In a balanced arm, a long bar ties a crank at the shoulder to a hub at the elbow so that both turn together. The pivots are 430 mm apart. At each, an HK0808 needle bearing (12 mm outside, 8 mm wide) sits in the bar and runs on a pin fixed in the neighbour.

The force runs along the bar. It is mostly tension, but when someone pushes the arm up against its stop the bar takes 2.0 kN of compression.

Room is tight. The crank's fork is 14.4 mm wide inside. A damper's eye and a washer take 4.6 mm of that, which leaves 9.8 mm for the bar and a 0.5 mm shim on each side. At the elbow the bar turns between a shim and the pin's head, 8.3 mm apart. From 25 to 50 mm below the upper pivot, a cover wall allows only 3 mm behind the line joining the pivots. In front there is space. The bar is hidden and sees some damp. We need 200 a year.

Compression sets the section. An 8 mm square steel bar 430 mm long buckles at π² × 210 000 × 341/430² = 3.8 kN, nearly twice the load. At 6 mm in one direction it would fall to 1.6 kN and fail. The 8 mm thickness also matches the bearing's width. It fits the fork with its shims and 0.8 mm of play, and the elbow's pin with 0.3 mm.

S355 plate is laser-cut to outline. Hot-rolled plate can come 0.3 mm too thick and would then jam at the elbow, so the sheet must measure 8.1 mm at most. Zinc protects the bar from damp. It would also narrow the two bores, so they are reamed for the bearing cups after plating.

The bores are 11.985 mm, the middle of N6: in steel these cups want 11.980 to 11.991 mm. A bore of 11.97 mm would be at least 0.01 mm too tight, and the needles could bind on the pin. The pins count too. In an N6 bore the circle inside the needles can be as small as 8.013 mm, and a stock m6 dowel pin can reach 8.015 mm. The designers of crank and hub are therefore asked for pins ground to h6, 7.991 to 8.000 mm.

The eyes are 18 mm across. Under 2 kN their net section of 6 × 8 mm sees 42 MPa.

A straight bar on the pivot line would reach 4 mm back, into the wall. The shank therefore slants and meets the upper eye 2 mm forward, which brings its rear edge to about 2.2 mm behind the line. The small eccentricity uses some of the buckling reserve. The bar is handed, so the fitter must put the offset end at the elbow, with the offset forward. Turned over, the shank would reach almost 6 mm back, into the wall.

The model, in FreeCAD:

```python
"""The bar between crank and elbow hub, from the centre of its lower pivot: x forward, y up to the elbow, z through its thickness."""

import math
import FreeCAD as App
import Part
from FreeCAD import Vector

LINK_L = 430  # shoulder to elbow
LEAD = 0.4  # lead-in chamfer of the bores
TIGHT = 0.015  # bores under the cups' size: the middle of N6, 11.980 to 11.991, reamed after plating
NEEDLE = (8, 12, 8)
BAR_T = 8
BAR_W = 8
BAR_EYE = 18
BAR_OFFSET = 2  # its shank meets the upper eye this far forward, clear of the cover wall behind it
Z = Vector(0, 0, 1)


def hole(shape, at, d, depth):
    return shape.cut(Part.makeCylinder(d / 2, depth, at - Z * depth))


def sink(shape, at, d, top):
    depth = (top - d) / 2
    return shape.cut(Part.makeCone(d / 2, top / 2, depth, at - Z * depth))


def seat(shape, at, d, depth):
    """A reamed or bored hole with its lead-in."""
    shape = hole(shape, at, d, depth)
    return sink(shape, at, d, d + 2 * LEAD)


bar = Part.makeBox(BAR_W, LINK_L, BAR_T, Vector(-BAR_W / 2, 0, 0))
bar.rotate(Vector(0, 0, 0), Z, -math.degrees(math.atan2(BAR_OFFSET, LINK_L)))

# the seam of each eye lies inside the shank
eyes = []
for y, turn in ((0, 90), (LINK_L, -90)):
    eye = Part.makeCylinder(BAR_EYE / 2, BAR_T)
    eye.Placement = App.Placement(Vector(0, y, 0), App.Rotation(Z, turn))
    eyes.append(eye)
bar = bar.multiFuse(eyes).removeSplitter()

# the upright edges where the shank meets the eyes
corners = []
for e in bar.Edges:
    c = e.CenterOfMass
    if abs(c.z - BAR_T / 2) < 0.01 and abs(abs(c.x - BAR_OFFSET * c.y / LINK_L) - BAR_W / 2) < 0.01:
        corners.append(e)
bar = bar.makeFillet(4, corners)

for y in (0, LINK_L):
    bar = seat(bar, Vector(0, y, BAR_T), NEEDLE[1] - TIGHT, BAR_T)

result = bar
Part.show(result)
```
